Once a turn, this cam lets a pair of spring-closed yarn clamps shut, and opens them again. It sits on the camshaft of a knotting machine that runs at up to 600 rpm.

- Shaft 12 mm, with a 4 mm key whose top is 7.5 mm from the axis. The key points to the rear at 0 degrees, and rises from there as the shaft turns.
- Lever pivot: 45 mm in front of the shaft's axis and 4 mm below it. The roller is on a 35 mm arm, below the line between the two axes.
- Roller: 8 mm in diameter. Its centre is 30.7 mm from the shaft's axis with the clamps open, and 29.0 with them shut.
- Timing: open from 42 to 192 degrees, shut from 272 to 305, open again at 42.
- Along the shaft, from the end of the piece before: the roller covers -0.5 to 4.5 mm, the lever begins at 5, and the next piece at 9. A nut clamps the whole row.
- Roller load: about 25 N, spring and inertia together.
- Oiled daily; some lint. 300 a year.

The roller path gives the outline: one roller radius inside it, so 26.7 mm where the clamps are open and 25.0 where they are shut. Between the dwells the lever follows a harmonic curve, which starts and ends each move at zero speed.

The disc is 4 mm wide. That keeps it inside the roller's width and leaves 1 mm to the lever. A 19 mm hub carries on to 9 mm, so the cam spaces the next piece itself and needs no loose ring.

With 25 N on a 4 mm line the contact pressure is only about 260 MPa, so wear decides the material, not strength. I take 16MnCr5, machined and then case hardened. Sharp inside corners could crack in the quench, so the hub's root and the keyway's corners have a 0.5 mm radius. The bore is 12 H7, and the keyway reaches 7.8 mm from the axis, 0.3 above the key.

The part in CadQuery (millimetres):

```python
"""Clamp cam."""

from math import acos, atan2, cos, degrees, dist, pi, radians, sin
import cadquery as cq

CAM_AT = (135, 116)
CAMSHAFT_D = 12
KEY_W = 4
KEY_TOP = CAMSHAFT_D / 2 + 1.8
CAM_W, CAM_HUB_D, CAM_ROOT, ROLLER_D = 4, 19, 0.5, 8
UPPER_AT = (90, 112)
CLAMP = dict(pivot=UPPER_AT, arm=35, pitch=30, hand=-1, moves={42: 0, 192: 0, 272: 2.8, 305: 2.8})
HUB_LENGTH = 9  # each hub reaches the next piece


def polar(r, angle, about=(0, 0)):
    return about[0] + r * cos(radians(angle)), about[1] + r * sin(radians(angle))


def heading(a, b):
    return degrees(atan2(b[1] - a[1], b[0] - a[0]))


def swung(point, angle, about=(0, 0)):
    return polar(dist(point, about), heading(about, point) + angle, about)


def rel(point, origin):
    return point[0] - origin[0], point[1] - origin[1]


def apex(a, from_a, b, from_b, hand):
    """The point at given distances from a and b."""
    d = dist(a, b)
    return polar(from_a, heading(a, b) + hand * degrees(acos((from_a**2 + d**2 - from_b**2) / (2 * from_a * d))), a)


def roller_at(cam):
    return apex(cam["pivot"], cam["arm"], CAM_AT, cam["pitch"], cam["hand"])


def lift(cam, angle):
    """How far a lever has swung since camshaft angle 0: harmonic from each of its moves to the next."""
    moves = [(time + turn, level) for turn in (-360, 0, 360) for time, level in cam["moves"].items()]

    def swing_at(now):
        (start, low), (end, high) = next(pair for pair in zip(moves, moves[1:]) if now <= pair[1][0])
        return low + (high - low) * (1 - cos(pi * (now - start) / (end - start))) / 2

    return swing_at(angle) - swing_at(0)


def cam_points(cam, step=3):
    """The cam's edge: one roller radius inside the path of the roller's centre."""
    def centre(angle):
        return swung(rel(swung(roller_at(cam), lift(cam, angle % 360), cam["pivot"]), CAM_AT), -angle)

    return [polar(ROLLER_D / 2, heading(centre(a - 0.1), centre(a + 0.1)) - 90, centre(a)) for a in range(0, 360, step)]


def keyed_bore(root):
    """12 H7 with a DIN 6885 keyway; root rounds its corners in a hub that is hardened."""
    keyway = (
        cq.Workplane("XY", origin=(KEY_TOP / 2, 0, 0))
        .rect(KEY_TOP, KEY_W)
        .extrude(50, both=True)
        .edges("|Z")
        .fillet(root)
    )
    return cq.Workplane("XY").circle(CAMSHAFT_D / 2).extrude(50, both=True).union(keyway)


def disc_cam(cam):
    disc = cq.Workplane("XY").spline(cam_points(cam), periodic=True, makeWire=True).extrude(CAM_W)
    hub = cq.Workplane("XY").circle(CAM_HUB_D / 2).extrude(HUB_LENGTH)
    # A hub with a round root, so that it doesn't crack in the quench.
    body = disc.union(hub).edges("%CIRCLE").edges("<Z").fillet(CAM_ROOT)
    return body.cut(keyed_bore(CAM_ROOT))


result = disc_cam(CLAMP)
```
